This is the bottom shell of an uncrewed survey boat of about 70 kg, used in fresh water and off gravel banks; 100 are needed a year. Measured forward from the transom (x), from the middle (y) and up from the keel (z), it meets the deck at z 194 on a seam 724 mm wide that ends at x 1,624, where a fender grips both rims 16 mm out. It must take two water intakes of 356 by 124 mm at x 190, y ±250; two outlets of 78 mm in the transom at y ±250, z 60, each with four M4 screws on an 88 mm circle; a sonar well of 212 by 158 mm at x 568; two round coolers of 70 mm at x 136 and 1,092; two M6 towing bolts in the transom at y ±9, z 167; and a 16 mm drain in the transom at y 0, z 28.

At 100 a year, one forming tool is affordable and an injection mould of this length isn't, so the hull is vacuum-formed ABS with a nominal 3 mm wall. Its openings are routed and drilled afterwards.

The openings set the bottom. A keel pad, flat over about 197 mm aft and narrower forward, takes the 158 mm well and the coolers. Each side hull is flat from about y 171 to 326, which holds the 124 mm intake with room for a bonded frame. Between them run channels 21 mm high, whose folds stiffen the sheet lengthwise.

The section stays constant to x 720; then the side hulls rise and the sides close to a raked stem. Hot sheet thins at sharp edges, so the transom's edge has a 15 mm radius and the root of the flange 8 mm. The flange is 16 mm wide, for the deck's bond and the fender's grip.

The transom stands square to the keel, so that the outlets seat square on it. Over the 168 mm between its bottom radius and the flange's root it has no draft, where a female tool wants about 2°, so in a tool of one piece the hull could bind there as it is lifted out. The tool's transom wall is therefore a loose piece, parted from the rest at x 15, where the radius ends, and tapered 5° at its back and ends. It lifts out with the hull and is then drawn off aft. The parting leaves a fine line across the bottom and up the sides, which is rubbed down.

CAD program (build123d, mm):

```python
"""Hull."""

import math
from functools import cache
from build123d import *

SIDES = (-1, 1)  # starboard, port
WALL = 3
SHEER_Z = 194  # the seam between hull and deck
HALF_BEAM = 362
PARALLEL_X, BOW_X = 720, 1624  # the sides run parallel to the first, and meet at the second
FLANGE, FLANGE_R, SCRAP = 16, 8, 48  # the flange, its root and the sheet round it
TRANSOM_R = 15  # the forming tool's transom wall is a loose piece, parted where this radius ends
HULL_LINES = [
    (PARALLEL_X, 0, (106, 0), (126, 21), (144, 21), (164, 0), (338, 0), (355, 38)),
    (850, 0, (104, 0), (126, 24), (146, 24), (168, 0), (335, 0), (354, 38)),
    (950, 0, (94, 0), (126, 34), (153, 34), (180, 7), (325, 7), (349, 44)),
    (1045, 0.05, (74, 0), (125, 50), (160, 50), (196, 22), (308, 22), (337, 71)),
    (1140, 0.12, (52, 0), (122, 66), (160, 68), (206, 39), (286, 39), (318, 97)),
    (1240, 0.22, (32, 0), (106, 78), (146, 84), (194, 63), (252, 63), (284, 121)),
    (1330, 0.33, (20, 0), (82, 82), (116, 94), (158, 87), (204, 88), (234, 139)),
    (1400, 0.42, (15, 1), (56, 80), (82, 100), (114, 104), (148, 108), (174, 153)),
    (1450, 0.49, (13, 5), (38, 78), (53, 101), (73, 113), (94, 120), (114, 163)),
    (1484, 0.53, (12, 18), (25, 78), (33, 100), (42, 116), (52, 127), (64, 167)),
    (1501, 0.55, (11, 38), (17, 80), (20, 100), (24, 116), (28, 129), (34, 167)),
    (1509, 0.55, (10, 60), (12, 84), (13, 100), (14, 116), (15, 130), (18, 167)),
]
HULL_BLENDS = (16, 16, 16, 16, 28, 16)
DRIVE_Y, DRIVE_Z = 250, 60
OUTLET_HOLE = 78
OUTLET_PCD = 88
INTAKE_X = 190
INTAKE_L = 356
INTAKE_W = 124
WELL_X = 568
WELL_L = 212
WELL_W = 158
WELL_R = 10
RACK_X = 136
BOX_X = 1092
COOLER_XS = (RACK_X, BOX_X)
COOLER_FLANGE = 70
DRAIN_Z = 28
DRAIN_D = 16
FAIRLEAD_BOLTS, FAIRLEAD_TOP_BOLTS = ([(y, z) for y in (-9, 9)] for z in (167, 212.5))  # a row on each side of the seam


def half_beam(x):
    """Half the width at the seam."""
    return HALF_BEAM * (1 - (max(x - PARALLEL_X, 0) / (BOW_X - PARALLEL_X)) ** 3.6) ** 0.85


def faired(rows, steps=3):
    """The rows, flattened, with further ones between them on curves that never overshoot."""
    flat = [[v for item in row for v in (item if isinstance(item, tuple) else (item,))] for row in rows]
    rates = [[v - u for u, v in zip(a, b)] for a, b in zip(flat, flat[1:])]
    slopes = [rates[0], *([2 * p * q / (p + q) if p * q > 0 else 0 for p, q in zip(a, b)] for a, b in zip(rates, rates[1:])), rates[-1]]
    between = [[(1 + 2 * t) * (1 - t) ** 2 * a + t * (1 - t) ** 2 * p + t * t * (3 - 2 * t) * b + t * t * (t - 1) * q
                for a, b, p, q in zip(flat[k], flat[k + 1], slopes[k], slopes[k + 1])]
               for k in range(len(rates)) for t in (i / steps for i in range(steps))]
    return between + flat[-1:]


def blended(knuckles, blends):
    """Half a station, from the middle outward: each knuckle becomes the three poles of a blend."""
    line = [Vector(knuckles[0].X, -knuckles[0].Y, knuckles[0].Z), *knuckles]
    poles = []
    for before, corner, after, blend in zip(line, line[1:], line[2:], blends):
        reach = 1 / (1 / blend + 2.1 / min((before - corner).length, (after - corner).length))
        poles += [corner + (before - corner).normalized() * reach, corner, corner + (after - corner).normalized() * reach]
    return poles + knuckles[-1:]


def stations(rows, inset, inward):
    """Closed sections through rows of (knuckles, blends), moved in by inset square to the surface. inward is 1 for a bottom, -1 for a top."""
    net = [blended(*row) for row in rows]
    moved = []
    for i, poles in enumerate(net):
        aft, fore = net[max(i - 1, 0)], net[min(i + 1, len(net) - 1)]
        along = [(b - a).normalized() for a, b in zip(aft, fore)]
        across = [poles[j + 1] - p if j % 3 == 0 and j < len(poles) - 1 else p - poles[j - 1] for j, p in enumerate(poles)]
        normals = [t.cross(d).normalized() * inward for t, d in zip(along, across)]
        for j in range(1, len(poles) - 1, 3):
            normals[j] = (normals[j - 1] + normals[j + 1]) / (1 + normals[j - 1].dot(normals[j + 1]))
        row = [p + n * inset for p, n in zip(poles, normals)]
        if i in (0, len(net) - 1):  # the ends stay flat
            face = Vector(0, 1, 0).cross(poles[-1] - poles[0]).normalized() * inward
            level = face.dot(poles[0]) + (inset if i == 0 else -inset)
            row = [p + t * ((level - face.dot(p)) / face.dot(t)) for p, t in zip(row, along)]
        moved.append(row)
    return [outline(row) for row in moved]


def outline(poles):
    """The whole closed station from the poles of its port half."""
    ring = [Vector(p.X, -p.Y, p.Z) for p in reversed(poles)] + poles
    edges = [Edge.make_line(ring[0], ring[1])]
    for j in range(1, len(ring) - 1, 3):
        edges += [Edge.make_bezier(*ring[j:j + 3]), Edge.make_line(ring[j + 2], ring[j + 3])]
    return Wire(edges + [Edge.make_line(ring[-1], ring[0])])


def knuckles(x, rake, values):
    return [Vector(x + rake * z, y, z) for y, z in zip(values[::2], values[1::2])]


def past_seam(knuckle, x):
    """The side runs from its last knuckle through the seam at x, and on a little into the scrap."""
    seam = Vector(x, half_beam(x), SHEER_Z)
    return seam + (seam - knuckle) * (7 / abs(SHEER_Z - knuckle.Z))


def round_end(solid, way, radius, bottom=False):
    """Rounds the edge of the end that faces that way along x, all but the line that closes the station."""
    end = max(solid.faces().filter_by(lambda f: f.is_planar is not None and abs(f.normal_at().X) > 0.6), key=lambda f: way * f.center().X)
    edges = end.edges().sort_by(Axis.Z)
    return solid.fillet(radius, edges[:-1] if bottom else edges[1:])


def blend_in(whole, part, radius):
    """Their union, with a fillet where they meet."""
    union = whole.fuse(part)
    return union.fillet(radius, new_edges(whole, part, combined=union))


def flanged(body, inset, way):
    """The body on the sheet that its flange is cut from; way is 1 for the hull and -1 for the deck."""
    face, back = SHEER_Z - way * (WALL - inset), SHEER_Z + way * (20 + inset)
    sheet = Solid.make_box(BOW_X + 2 * (SCRAP + inset), 2 * (HALF_BEAM + SCRAP + inset), abs(back - face), Plane((-SCRAP - inset, -HALF_BEAM - SCRAP - inset, min(face, back))))
    return blend_in(body, sheet, FLANGE_R + inset)


@cache
def hull_stations(inset):
    rows = []
    for x, rake, *values in faired(HULL_LINES):
        line = knuckles(x, rake, values)
        rows.append((line + [past_seam(line[-1], x + rake * SHEER_Z)], HULL_BLENDS))
    return stations(rows, inset, 1)


@cache
def hull_body(inset):
    """The solid hull, inset from its outside."""
    sections = hull_stations(inset)
    aft = Solid.extrude(Face(sections[0]), (-PARALLEL_X, 0, 0))
    return round_end(aft, -1, TRANSOM_R - inset, bottom=True).fuse(Solid.make_loft(sections))


def gunwale(out, gap=0):
    """The plan of the seam, moved outward; open across the middle of the transom if there is a gap."""
    bow = []
    for x in (PARALLEL_X, 820, 920, 1020, 1120, 1210, 1290, 1360, 1430, 1490, 1540, 1580, 1608):
        normal = Vector(half_beam(x - 1) - half_beam(x + 1), 2).normalized()
        bow.append(Vector(x, half_beam(x)) + normal * out)
    y, r = HALF_BEAM + out, out + 4
    port = [Edge.make_line((-out, gap / 2), (-out, y - r)), Edge.make_tangent_arc((-out, y - r), (0, 1), (r - out, y)), Edge.make_line((r - out, y), bow[0]),
            Edge.make_spline(bow + [Vector(BOW_X + out - 2, 0)], [(1, 0), (0, -1)])]
    return Wire(port + [edge.mirror(Plane.XZ) for edge in port])


def around(count, radius, start=0):
    return [(radius * math.cos(a), radius * math.sin(a)) for a in (math.radians(start + k * 360 / count) for k in range(count))]


FLIP = Rot(180, 0, 0)
ATHWART = Location(Plane.YZ)  # x to port, y up, z forward
TUNNELS = [Pos(0, side * DRIVE_Y, 0) for side in SIDES]
SHAFTS = [tunnel * Pos(0, 0, DRIVE_Z) * ATHWART for tunnel in TUNNELS]
OUTLET_HOLES = around(4, OUTLET_PCD / 2, 45)
HULL_HOLES = [([shaft * FLIP for shaft in SHAFTS], OUTLET_HOLE),
              ([shaft * Pos(x, y, 0) * FLIP for shaft in SHAFTS for x, y in OUTLET_HOLES], 4.5),
              ([ATHWART * Pos(y, z, 0) * FLIP for y, z in FAIRLEAD_BOLTS], 6.6),
              ([ATHWART * Pos(0, DRAIN_Z, 0) * FLIP], DRAIN_D + 0.2)]


def drilled(shell_holes):
    holes_in_wall = [place * Pos(0, 0, -WALL - 1.5) * Solid.make_cylinder(d / 2, WALL + 3) for places, d in shell_holes for place in places]
    add(holes_in_wall, mode=Mode.SUBTRACT)


def plan_of(length, width, corner, x, y=0):
    with BuildSketch(Plane((x, y, 0))) as plan:
        RectangleRounded(length, width, corner)
    return plan.sketch.face()


@cache
def hull_openings():
    coolers = [Face(Wire.make_circle(COOLER_FLANGE / 2 + 0.5, Plane((x, 0, 0)))) for x in COOLER_XS]
    return [plan_of(INTAKE_L, INTAKE_W, 10, INTAKE_X, side * DRIVE_Y) for side in SIDES] + [plan_of(WELL_L, WELL_W, WELL_R, WELL_X)] + coolers


def prism(face, z0, z1):
    return Solid.extrude(face.moved(Pos(0, 0, z0)), (0, 0, z1 - z0))


openings = [prism(face, -2, 2 * WALL) for face in hull_openings()]
with BuildPart() as hull:
    add(flanged(hull_body(0), 0, 1))
    add(flanged(hull_body(WALL), WALL, 1), mode=Mode.SUBTRACT)
    add(prism(Face(gunwale(FLANGE)), -10, SHEER_Z + 10), mode=Mode.INTERSECT)
    add(openings, mode=Mode.SUBTRACT)
    drilled(HULL_HOLES)

result = hull.part
```
